Each gripper has three of these base jaws, so 1,200 a year. Datum: the locating pin's axis on the sole; x outward, z up.

- Body: T-slot 36 x 16 mm, neck 19 mm, 0.8 mm radii under the lips, whose lower edges at the neck are chamfered 1 mm. The pin moves from 58 to 45 mm from the gripper's axis, with neighbours at 120°. Cover underside at z 26.5.
- Wedge hook: head 14.8 x 5 mm, neck 7.8 mm, arm 17 mm. Its outer face passes x -39.2, z 26 with the jaw open, sloping outward and down at 41.9° from z.
- Finger: 18 mm wide, 10 mm tenon across x 0, 8 mm pin, M8 screws at x ±12.5.
- Switch cam block below: 10 mm long, 7.2 mm wide, wing to y 8.45, top z 6.8 (7.75 at the 4.5 mm lug round its spindle, which carries the side without a wing), range x -6 to 14. Its spindle: 4.5 mm head, y -6.75, z 5.5, held by a 1.5 mm pin at x 15.8.

Load: 1,550 N inward, 125 mm above the finger face. Greased; coolant mist.

Sliding under a long finger's moment calls for a hard surface on a tough core: 16MnCr5, milled from flat bar, case-hardened and ground on the guides, hook slot and finger face.

The foot is 35.94 x 15.94 mm, which leaves 0.03 mm a side. Its shoulders are chamfered 1 mm, so they clear the 0.8 mm radii and bear on their flats. The inner corners are mitred at 30° and keep 1.9 mm from the next jaw when shut.

The hook's slot has 0.015 mm a side at its flanks and 0.04 mm on each sloping face. An 18 mm fork passes the wedge's arm.

The finger face is at z 22. With the finger tipping about the pads' inner edge, the outer M8 takes 1,550 × 125 × 34.5 / (9.5² + 34.5²) = 5.2 kN. The pin is pressed in.

A channel under the sole, undercut on one side, holds the cam block, with the spindle's bore in its corner.

The part in OpenSCAD (millimetres):

```openscad
// Jaw.

$fn = 96;
eps = 0.01;

HEIGHT = 80.5;  // from the mounting face
FLANGE_T = 9;
COVER_T = 3;
BODY_H = HEIGHT - FLANGE_T - COVER_T;
SEAM_EDGE = 0.3;
JAW_STROKE = 13;
PISTON_STROKE = 14.5;
RAMP = atan(JAW_STROKE / PISTON_STROKE);  // from the axis
THREADS = [[3, 2.5], [8, 6.8]];  // core diameters
DRILL_POINT = 140;
PRESS_UNDER = 0.02;
SLOT_Z = 42;
FOOT_W = 36;
FOOT_H = 16;
NECK_W = 19;
LIP_ROOT_R = 0.8;  // under the lips, which take the fingers' moment
WEDGE_GAP = 0.5;  // to the cover when open, to the pocket's floor when shut
WEDGE_Z = BODY_H - WEDGE_GAP;
HEAD_D = 58;
HOOK_W = 14.8;
HOOK_NECK_W = 7.8;
// faces that open and close the jaw; the shoulder
HOOK_PUSH = 14;
HOOK_PULL = 9;
HOOK_ROOT = 5;
PIN_R = 58;  // open
// each jaw is ground to its own slot
GUIDE_PLAY = 0.06;
NECK_PLAY = 0.2;
JAW_FOOT_W = FOOT_W - GUIDE_PLAY;
JAW_FOOT_H = FOOT_H - GUIDE_PLAY;
JAW_NECK_W = NECK_W - NECK_PLAY;
JAW_Z = SLOT_Z + GUIDE_PLAY / 2;
JAW_END = 20;
JAW_TIP = -38.5;
// of the foot's outer and inner corners
JAW_BEVEL = 15;
JAW_MITRE = 30;
FOOT_EDGE = 0.6;
NECK_ROOT_R = 0.76;
SHOULDER_EDGE = LIP_ROOT_R + 0.2;  // clears the radius under the lips, so that the shoulders bear on their flats
PAD_Z = 22;
PAD_EDGE = 0.5;
PAD_EDGE_X = -16;  // the pads' chamfer runs out before the step
STEP_X = -22;
STEP_Z = 26.3;
STEP_EDGE = 0.8;
// cross groove 10 H7, for the finger's tenon
KEY_W = 10;
KEY_Z = 17;
FINGER_PITCH = 25;
FINGER_M = 8;
FINGER_THREAD = 10;
FINGER_DRILL = 12;
PIN_D = 8;
PIN_SEAT_Z = 9;
PIN_VENT_D = 4;
// left empty
END_HOLE_M = 3;
END_HOLE_Y = 6.4;
END_HOLE_Z = 11.4;
END_HOLE_MOUTH = 4.2;
END_HOLE_THREAD = 4.5;
END_HOLE_DRILL = 6;
HOOK_PLAY = 0.04;
THROAT_PLAY = 0.1;
LIP_GAP = 0.3;
HOOK_SIDE_PLAY = 0.015;  // by its ground flanks the wedge's head is guided in the three jaws
FORK_W = 18;
FORK_DEPTH = 12;
CHANNEL_W = 11.5;
CHANNEL_H = 7;
CHANNEL_END = -11;
CHANNEL_CORNER_R = 4.5;
UNDERCUT_Y = 8.5;
UNDERCUT_Z = 4;
UNDERCUT_R = 5;
SPINDLE_Y = -6.75;
SPINDLE_Z = 5.5;
SPINDLE_BORE_D = 4.6;
SPINDLE_BORE_END = -6;
ROLL_PIN_D = 1.5;
ROLL_PIN_X = 15.8;
ROLL_PIN_Y = -8.75;
ROLL_PIN_DEPTH = 9;

neck = JAW_NECK_W / 2;
foot = JAW_FOOT_W / 2;


// A hole down from z = 0 in steps of [diameter, depth], countersunk to the diameter mouth, and ending in the drill's point.
module stepped_hole(steps, mouth = 0, point = 180) {
    last = steps[len(steps) - 1];
    top = mouth > 0 ? (steps[0][0] - mouth) / 2 : eps;
    rotate_extrude()
        polygon(concat(
            [[0, eps]],
            mouth > 0 ? [[mouth / 2 + eps, eps]] : [],
            [for (i = [0 : len(steps) - 1], z = [i == 0 ? top : -steps[i - 1][1], -steps[i][1]]) [steps[i][0] / 2, z]],
            [[0, -last[1] - last[0] / 2 * tan(90 - point / 2)]]
        ));
}

module tapped_hole(m, thread, drill, mouth) {
    stepped_hole([[m, thread], [lookup(m, THREADS), drill]], mouth = mouth, point = DRILL_POINT);
}

// The foot's outline: outer corners bevelled, inner corners mitred to pass the next jaw.
module jaw_plan() {
    half = [
        [JAW_END, neck],
        [JAW_END - (foot - neck) * tan(JAW_BEVEL), foot],
        [JAW_TIP + (foot - neck) * tan(JAW_MITRE), foot],
        [JAW_TIP, neck]
    ];
    polygon(concat(half, [for (i = [len(half) - 1 : -1 : 0]) [half[i][0], -half[i][1]]]));
}

module jaw_section() {
    half = [
        [foot - FOOT_EDGE, 0],
        [foot, FOOT_EDGE],
        [foot, JAW_FOOT_H - SHOULDER_EDGE],
        [foot - SHOULDER_EDGE, JAW_FOOT_H],
        [neck, JAW_FOOT_H],
        [neck, STEP_Z]
    ];
    offset(r = -NECK_ROOT_R) offset(delta = NECK_ROOT_R)
        polygon(concat(half, [for (i = [len(half) - 1 : -1 : 0]) [-half[i][0], half[i][1]]]));
}

// Cuts an outline of [x, z] across the whole jaw.
module across() {
    rotate([90, 0, 0])
        linear_extrude(2 * foot + 2, center = true)
            children();
}

// T-section, plan, pads and cross groove
module blank() {
    difference() {
        intersection() {
            translate([JAW_TIP, 0, 0])
                rotate([90, 0, 90])
                    linear_extrude(JAW_END - JAW_TIP)
                        jaw_section();
            translate([0, 0, -eps])
                linear_extrude(STEP_Z + 2 * eps)
                    jaw_plan();
        }
        across()
            polygon([
                [STEP_X - STEP_EDGE - eps, STEP_Z + eps], [STEP_X, STEP_Z - STEP_EDGE],
                [STEP_X, PAD_Z], [-KEY_W / 2, PAD_Z], [-KEY_W / 2, KEY_Z],
                [KEY_W / 2, KEY_Z], [KEY_W / 2, PAD_Z],
                [JAW_END + eps, PAD_Z], [JAW_END + eps, STEP_Z + eps]
            ]);
        for (side = [1, -1])
            hull()
                for (x = [PAD_EDGE_X, JAW_END + 3 * PAD_EDGE])
                    translate([x, side * (neck + 2 * PAD_EDGE), PAD_Z - 2 * PAD_EDGE])
                        cylinder(h = 2 * PAD_EDGE + eps, r1 = PAD_EDGE, r2 = 3 * PAD_EDGE + eps);
        across()
            polygon([
                [JAW_END - PAD_EDGE - eps, PAD_Z + eps],
                [JAW_END + eps, PAD_Z - PAD_EDGE - eps],
                [JAW_END + eps, PAD_Z + eps]
            ]);
    }
}

// A slot along the wedge's ramp, between two distances from the ramp's top along its normal.
module ramp_slot(from, to, width) {
    translate([-PIN_R, 0, WEDGE_Z - JAW_Z])
        rotate([0, -RAMP, 0])
            translate([from, -width / 2, -HEAD_D])
                cube([to - from, width, HEAD_D]);
}

// Sloping T-slot for the hook, and the fork that passes the wedge's arm
module hook_slot() {
    pull = HOOK_PULL - HOOK_PLAY;
    ramp_slot(pull, HOOK_PUSH + HOOK_PLAY, HOOK_W + 2 * HOOK_SIDE_PLAY);
    ramp_slot(pull - (HOOK_PULL - HOOK_ROOT), pull + eps, HOOK_NECK_W + 2 * THROAT_PLAY);
    ramp_slot(HOOK_ROOT + LIP_GAP - FORK_DEPTH, HOOK_ROOT + LIP_GAP, FORK_W);
}

// Channel for the switching block, with the spindle's bore in its corner
module channel() {
    translate([0, 0, -eps])
        linear_extrude(CHANNEL_H + eps)
            hull() {
                for (side = [1, -1])
                    translate([CHANNEL_END + CHANNEL_CORNER_R, side * (CHANNEL_W / 2 - CHANNEL_CORNER_R)])
                        circle(CHANNEL_CORNER_R);
                translate([JAW_END, -CHANNEL_W / 2])
                    square([1, CHANNEL_W]);
            }
    translate([0, 0, UNDERCUT_Z])
        linear_extrude(CHANNEL_H - UNDERCUT_Z)
            hull()
                for (x = [CHANNEL_END, JAW_END])
                    translate([x + UNDERCUT_R, UNDERCUT_Y - UNDERCUT_R])
                        circle(UNDERCUT_R);
    translate([JAW_END, SPINDLE_Y, SPINDLE_Z])
        rotate([0, 90, 0])
            stepped_hole([[SPINDLE_BORE_D, JAW_END - SPINDLE_BORE_END]], mouth = SPINDLE_BORE_D + 2 * SEAM_EDGE);
    translate([ROLL_PIN_X, ROLL_PIN_Y, 0])
        rotate([180, 0, 0])
            stepped_hole([[ROLL_PIN_D, ROLL_PIN_DEPTH]]);
}

// Finger face: two M8 holes, the outer one drilled through, and the pin's seat
module finger_holes() {
    translate([-FINGER_PITCH / 2, 0, PAD_Z])
        tapped_hole(FINGER_M, FINGER_THREAD, FINGER_DRILL, FINGER_M + 2 * SEAM_EDGE);
    translate([FINGER_PITCH / 2, 0, PAD_Z])
        tapped_hole(FINGER_M, FINGER_THREAD, PAD_Z - CHANNEL_H + eps, FINGER_M + 2 * SEAM_EDGE);
    translate([0, 0, KEY_Z])
        stepped_hole([[PIN_D - PRESS_UNDER, KEY_Z - PIN_SEAT_Z], [PIN_VENT_D, KEY_Z - CHANNEL_H + eps]],
                     mouth = PIN_D + 2 * SEAM_EDGE);
}

module end_holes() {
    for (y = [-END_HOLE_Y, END_HOLE_Y])
        translate([JAW_END, y, END_HOLE_Z])
            rotate([0, 90, 0])
                tapped_hole(END_HOLE_M, END_HOLE_THREAD, END_HOLE_DRILL, END_HOLE_MOUTH);
}

difference() {
    blank();
    hook_slot();
    channel();
    finger_holes();
    end_holes();
}
```
